If the control fails, a robot's turning shoulder must be caught before it tears its cables. Design the fixed part that catches it.

It stands in a pocket on the base: 20.1 mm radially, 72.1 along the circle, corners R7, 4 deep, centred 136 mm from the vertical axis. Two M8 threads lie 25 mm to each side of the middle. Heights count from the pocket's floor. The shoulder's lug, 14 wide, passes at 56 to 78 mm, out to radius 144, and its skirt turns at radius 121. An 8 mm rubber pad, 20 × 24 mm, is glued on each side where the lug strikes.

Contact may come only after 170° of travel either way from the lug's place opposite. The drive's peak of 304 N m must do no harm. A full-speed run-away brings 79 J and may spoil the part. Indoors, 600 a year.

Two loads set the shape: one to survive, one to absorb. A ductile steel finger does both, because it stays elastic under the drive and bends in a run-away. S355 plate 20 mm thick is laser cut to a tee, and its foot is milled to fit the pocket.

The drive pushes 304 / 0.136 = 2.2 kN at 67 mm height. At the root, 12 mm thick, that gives 2,235 × 47.5 / (20 × 12² / 6) = 220 MPa. The root yields right through at about 5.2 kN, so 79 J bends the finger some 15 mm at most.

It tapers to 8 mm at the tip, which leaves room for both pads within the 170° limit. The root radius is 8 mm. The foot is 12 mm high and sits 4 deep, so the pocket's wall takes the push and the M8 screws only stop it tipping.

The model, in build123d:

```python
"""Stop block, drawn lying down: x runs along the foot, y up from its sole, which rests on the pocket's floor, and z through the plate."""

import math
from dataclasses import dataclass
from build123d import *

NEAR, FAR = Vector(0, -1, 0), Vector(0, 1, 0)
BACK = Vector(1, 0, 0)
UP = Vector(0, 0, 1)
STOCK = 2  # left on the laser-cut edges that are milled
GRIP = 0.02  # unit of interference, for holes that take a pressed pin
PITCH = {3: 0.5, 4: 0.7, 5: 0.8, 6: 1, 8: 1.25, 10: 1}  # M10 is a fine thread
CLEAR = {3: 3.4, 4: 4.5, 5: 5.5, 6: 6.6, 8: 9}
HEAD_D = {3: 5.5, 4: 7, 5: 8.5, 6: 10, 8: 13}
STOP_W = 20
STOP_FOOT = (72, 12)
STOP_PITCH = 50
STOP_ROOT, STOP_TIP, STOP_H, STOP_BLEND, STOP_PAD = 12, 8, 78, 8, (20, 24, 8)  # thickness of the finger at both ends, its height and root radius


def at(point, out, x=None):
    """A place at the point with its z along out."""
    out = Vector(out)
    return Location(Plane(Vector(point), x_dir=x or (FAR if abs(out.X) > 0.5 else BACK), z_dir=out))


def corners(size, centre=(0, 0)):
    return [(centre[0] + i * size[0] / 2, centre[1] + j * size[1] / 2) for i, j in ((-1, -1), (1, -1), (1, 1), (-1, 1))]


def oblong(x0, y0, x1, y1, r):
    return [(x0 + r, y0 + r, r), (x1 - r, y0 + r, r), (x1 - r, y1 - r, r), (x0 + r, y1 - r, r)]


def panel(size, r, centre=(0, 0)):
    low, _, high, _ = corners(size, centre)
    return oblong(*low, *high, r)


def outline(circles, inset=0.0):
    """The face inside a line drawn taut, anticlockwise, round circles (x, y, radius), less inset all round."""
    if len(circles) == 1:
        x, y, r = circles[0]
        return Face(Wire.make_circle(r - inset, Plane((x, y, 0))))
    normals = []
    for (x0, y0, r0), (x1, y1, r1) in zip(circles, circles[1:] + circles[:1]):
        heading = math.atan2(y1 - y0, x1 - x0) + math.asin((r0 - r1) / math.hypot(x1 - x0, y1 - y0))
        normals.append(heading - math.pi / 2)
    arcs = []
    for k, (x, y, r) in enumerate(circles):
        hand = math.copysign(1, r)
        sweep = hand * ((hand * (normals[k] - normals[k - 1])) % math.tau)
        rays = [Vector(math.cos(a), math.sin(a)) for a in (normals[k - 1] + sweep * t for t in (0, 0.5, 1))]
        radius = max(r - inset, 1) if r > 0 else r - inset
        centre = Vector(x, y) - rays[1] * ((radius - r + inset) / math.cos(sweep / 2) if radius > r - inset else 0)
        arcs.append([centre + ray * radius for ray in rays])
    edges = []
    for arc, following in zip(arcs, arcs[1:] + arcs[:1]):
        edges += [Edge.make_three_point_arc(*arc), Edge.make_line(arc[2], following[0])]
    return Face(Wire(edges))


def prism(circles, plane, low, high, inset=0.0):
    return Solid.extrude(plane.offset(low) * outline(circles, inset), plane.z_dir * (high - low))


def chamfered(section):
    """Corners (diameter, z) or (diameter, z, chamfer) as plain points (radius, z)."""
    points = [Vector(c[0] / 2, c[1]) for c in section]
    plain = []
    for k, corner in enumerate(section):
        neighbours = (points[k - 1], points[(k + 1) % len(points)])
        plain += [points[k] + (n - points[k]).normalized() * corner[2] for n in neighbours] if len(corner) > 2 else [points[k]]
    return [(p.X, p.Y) for p in plain]


def turned(section):
    return Solid.revolve(Face(Wire.make_polygon([(r, 0, z) for r, z in chamfered(section)])), 360, Axis.Z)


@dataclass
class Holes:
    """Drilled holes that begin at spots on a face looking along out."""
    name: str
    spots: list
    out: Vector
    d: float
    depth: float
    through: bool = False
    tapped: bool = False
    reamed: bool = False
    tight: bool = False  # reamed under size, for a pin that is pressed
    spotface: tuple = ()  # diameter and height cleared above the spot
    countersink: float = 0

    @property
    def size(self):
        return self.d - 1.5 * GRIP * self.tight

    @property
    def drill(self):
        return round(self.d - PITCH[self.d] + 0.01, 1) if self.tapped else self.d - 0.2 * self.reamed

    @property
    def drill_depth(self):
        return self.depth + (2 * PITCH[self.d] if self.tapped else 1.0 * self.reamed)

    def solids(self):
        mouth = [(self.countersink, 0), (self.d, (self.d - self.countersink) / 2)] if self.countersink else [(self.size, 0)]
        if self.spotface:
            mouth = [(0, self.spotface[1]), self.spotface, (self.spotface[0], 0)] + mouth
        else:
            mouth = [(0, 1), (mouth[0][0], 1)] + mouth[0 if self.countersink else 1:]
        end = [(self.size, -self.depth)]
        if self.through:
            end.append((0, -self.depth))
        else:
            end += [(self.drill, -self.depth), (self.drill, -self.drill_depth)] * (self.drill < self.d)
            end.append((0, -self.drill_depth - self.drill / 2 * math.tan(math.radians(20))))
        hole = turned(mouth + end if self.depth else mouth[:3] + [(0, 0)])
        return [at(p, self.out) * hole for p in self.spots]


def cleared(name, spots, out, size, depth, **more):
    return Holes(name, spots, out, CLEAR[size], depth, through=True, **more)


def spotfaced(name, spots, out, size, height):
    """Seats for screw heads, where the holes are drilled from the other side."""
    return cleared(name, spots, out, size, 0, spotface=(math.ceil(HEAD_D[size] + 0.5), height))


def machine(features):
    """Cuts the features from the part that is being built."""
    for feature in features:
        add(feature.solids(), mode=Mode.SUBTRACT)


STOP_PLAN = panel((STOP_W, STOP_FOOT[0]), 7)


def tee(foot, finger, spare=0):
    """finger: the circles up its right side; spare is left on the sole and the foot's ends, to be milled off."""
    half, high = foot[0] / 2 + spare, foot[1]
    right = [(half - 1, 1 - spare, 1), (half - 1, high - 1, 1), *finger]
    return outline(right + [(-x, y, r) for x, y, r in reversed(right)])


def on_foot(pitch, y, thickness):
    return [Vector(hand * pitch / 2, y, thickness / 2) for hand in (-1, 1)]


STOP_FINGER = [(STOP_ROOT / 2 + STOP_BLEND, STOP_FOOT[1] + STOP_BLEND, -STOP_BLEND), (STOP_TIP / 2 + 50, STOP_H - STOP_PAD[1] - 1, -50), (STOP_TIP / 2 - 1, STOP_H - 1, 1)]
STOP_SOLE, STOP_GRIP = Plane(at((0, 0, STOP_W / 2), NEAR, UP)), STOP_FOOT[1] - 0.5
STOP_CUTS = [spotfaced("screws", on_foot(STOP_PITCH, STOP_GRIP, STOP_W), FAR, 8, 1), cleared("holes for the screws", on_foot(STOP_PITCH, 0, STOP_W), NEAR, 8, STOP_FOOT[1])]

with BuildPart() as block:
    extrude(tee(STOP_FOOT, STOP_FINGER, STOCK), STOP_W, dir=UP)
    add(prism(STOP_PLAN, STOP_SOLE, -STOP_H, 0), mode=Mode.INTERSECT)
    machine(STOP_CUTS)

result = block.part
```
